Under a robot's cabinet, a 60 mm square cross member ends inside a folded 4 mm plinth and has to pass its load to the floor. With zero at the plinth's middle and floor level, the member lies from z 78 to 138 and ends at x 375. The plinth's side has its inner face at x 421 up to z 104, then slopes in at 45° to the top sheet's underside at z 138. At the bottom its inward fold reaches x 381, with its upper face at z 4 and a 5 mm inner bend. Below z 78 the space inside x 330 stays open for cables. Arm moment and weight put 1.7 kN on each member end. We need 192 of these supports a year.

The load must step sideways, from a member that ends high up to a foot at the plinth's edge. A flat plate on edge does this in its stiff direction, so I use 4 mm stainless 304, laser-cut and welded in.

Its upper part is 60 mm deep, like the member, and laps it by 70 mm for the weld. Its leg is 40 mm wide and stands on the plinth's inward fold. The outer edge lies against the plinth's upright side and can be welded there too; along the slope it stays about 4 mm clear. An 8 mm corner cut clears the bend.

From the middle of the lap to the leg's centre is 61 mm, so 1.7 kN gives 104 Nm. On the leg alone that is 97 MPa of bending plus 11 MPa of compression; the plinth's side takes part of it. A 45 mm radius eases the inner corner, where both parts meet, and leaves the cable space open below.

CAD program (CadQuery, mm):

```python
"""Plinth rib."""

import cadquery as cq

PLINTH_TOP, PLINTH_HALF, PLINTH_SOLE, PLINTH_T = 142, 425, 44, 4
CROSS_LENGTH, CROSS_LAP, CROSS_RIB = 750, 70, 4  # the members across the plinth, under the frame posts, and the ribs that carry their ends
FRAME_TUBE_H = 60
PLINTH_TUNNEL = PLINTH_TOP - PLINTH_T - FRAME_TUBE_H


def arch(half_width):
    return (
        cq.Workplane("XY")
        .rect(2 * half_width, 2 * PLINTH_TUNNEL)
        .extrude(CROSS_RIB)
        .edges("|Z")
        .fillet(45)
    )


def make_plinth_rib():
    """It fills a side of the plinth and laps a cross member, whose load it takes to the floor. It is drawn lying flat: its y is the height above the floor."""
    x, sole, top, lap = PLINTH_HALF - PLINTH_T, PLINTH_HALF - PLINTH_SOLE, PLINTH_TOP - PLINTH_T, CROSS_LENGTH / 2 - CROSS_LAP
    return (
        cq.Workplane("XY")
        .polyline([(sole, PLINTH_T), (x - 8, PLINTH_T), (x, PLINTH_T + 8), (x, top - x + sole), (sole, top), (lap, top), (lap, PLINTH_T)])
        .close()
        .extrude(CROSS_RIB)
        .cut(arch(sole))
    )


result = make_plinth_rib()
```
